- Holds one tote on its own scale, in a row at 256 mm pitch. Touching the next tray would falsify the weight. 450 a year.
- The tote's foot is 414 x 229 and 12 high. A picker drops it in without looking, up to 9 kg.
- Datum: the tray's centre; x along the tote.
- Below: a channel 410 long and 56 wide along x, welded on. It passes the load to the load cell.
- Two M6 screws at x = 53, y = ±7.5 hold the channel to the cell. Their heads, 10 across and 1.5 high, lie on the channel and must not touch the tote.
- Stop screws in the channel at x = -189, 71 and 189 are set from above with the tray on. Two more M4 stop screws belong in the tray itself at x = 45, y = ±106.
- All dead weight uses up the cell's range.

The tote must find its place by itself, so all four edges are folded up as lips that flare at 60 degrees and stand 13 mm above the floor, just over the foot's height. The floor between them leaves 1.5 mm of play each side. Over the lips the tray is about 250 mm wide, so some 5.7 mm of air stays to the next one.

It is 1.9 mm 5052, laser-cut, folded, welded to its channel and then coated. The corners are left open, so the four folds need no corner welds.

The floor is thicker than the M6 heads are high. A slot round them lets them sink 0.4 mm below the surface, and the tote slides over. Three 8 mm holes give a key its way to the channel's stop screws, and two 5.4 mm holes take clinch nuts for the tray's own. Two windows of 100 x 164 take out weight beyond the cell's ends.

The model, in build123d:

```python
"""Tray. The heads of its screws lie below its floor, so that a tote slides over them."""

import math
from build123d import *

T_SKIN = 1.9
CLINCH_HOLE = {4: 5.4, 5: 6.4}
SIDES = (-1, 1)
RACK_X = 45
CELL_SCREWS = (106, 15)
LOW_HEAD = (10, 1.5)
BEAM_STOPS = [(71, 0, 0.4), (-189, 0, 1.8), (189, 0, 0.9)]
EDGE_STOPS = [(RACK_X, s * 106, 2) for s in SIDES]
TOTE_FOOT, TRAY_PLAY, TRAY_LIP, TRAY_FLARE = (414, 229, 12), 1.5, 13, 60  # the flared lips lead the tote's stacking foot in
TRAY_WINDOW, TRAY_WINDOW_X = (100, 164, 20), 130


def bent(points, t, r=None):
    """Section of bent sheet. The points run along one face, the metal lies to their left, r is the inside radius."""
    r, path = r or t, [Vector(p) for p in points]
    ways = [(b - a).normalized() for a, b in zip(path, path[1:])]
    normals = [Vector(-w.Y, w.X) for w in ways]
    mitres = [normals[0], *((a + b) / (1 + a.dot(b)) for a, b in zip(normals, normals[1:])), normals[-1]]
    other = [p + m * t for p, m in zip(path, mitres)]
    with BuildSketch() as section:
        Polygon(*path, *other[::-1], align=None)
        for p, q, a, b in zip(path[1:], other[1:], ways, ways[1:]):
            inside, outside = (q, p) if a.cross(b).Z > 0 else (p, q)
            fillet(section.vertices().sort_by_distance(inside)[0], r)
            fillet(section.vertices().sort_by_distance(outside)[0], r + t)
    return section.sketch


def rect(u0, u1, v0, v1, r=0):
    """A rectangle between its edges, with round corners."""
    with BuildSketch() as outline:
        with Locations(((u0 + u1) / 2, (v0 + v1) / 2)):
            RectangleRounded(abs(u1 - u0), abs(v1 - v0), r) if r else Rectangle(abs(u1 - u0), abs(v1 - v0))
    return outline.sketch


def centred(w, h, r=0, at=(0, 0)):
    return rect(at[0] - w / 2, at[0] + w / 2, at[1] - h / 2, at[1] + h / 2, r)


def slots(spots, length, width, turn=0):
    with BuildSketch() as outline:
        with Locations(*spots):
            SlotOverall(length, width, rotation=turn)
    return outline.sketch


def rounds(spots, d):
    with BuildSketch() as outline:
        with Locations(*spots):
            Circle(d / 2)
    return outline.sketch


def along(axis, sketch, start, end, mode=Mode.ADD):
    """Extrudes a sketch from start to end along x (drawn in y, z), y (drawn in x, z) or z (drawn in x, y)."""
    start, end = sorted((start, end))
    plane, way = {"x": (Plane.YZ.offset(start), (1, 0, 0)), "y": (Plane.XZ.offset(-start), (0, 1, 0)), "z": (Plane.XY.offset(start), (0, 0, 1))}[axis]
    extrude(plane * sketch, amount=end - start, dir=way, mode=mode)


def cut(axis, sketch, start=-2000, end=2000):
    along(axis, sketch, start, end, Mode.SUBTRACT)


def holes(axis, spots, d, start=-2000, end=2000):
    cut(axis, rounds(spots, d), start, end)


def head_room(end):
    """Clears the low heads of a load cell's screws at its fixed (-1) or loaded (1) end."""
    return slots([(end * CELL_SCREWS[0] / 2, 0)], CELL_SCREWS[1] + LOW_HEAD[0] + 4, LOW_HEAD[0] + 4, 90)


x, y = (size / 2 + TRAY_PLAY for size in TOTE_FOOT[:2])
flare, corner = TRAY_LIP / math.tan(math.radians(TRAY_FLARE)), T_SKIN + 1

def section(half):
    return bent([(half + flare, T_SKIN + TRAY_LIP), (half, T_SKIN), (-half, T_SKIN), (-half - flare, T_SKIN + TRAY_LIP)], T_SKIN)

with BuildPart() as tray:
    along("y", section(x), corner - y, y - corner)
    along("x", section(y), corner - x, x - corner)
    cut("z", head_room(1))
    holes("z", [p[:2] for p in BEAM_STOPS], 8)
    holes("z", [p[:2] for p in EDGE_STOPS], CLINCH_HOLE[4])
    for s in SIDES:
        cut("z", centred(*TRAY_WINDOW, (s * TRAY_WINDOW_X, 0)))

result = tray.part
```
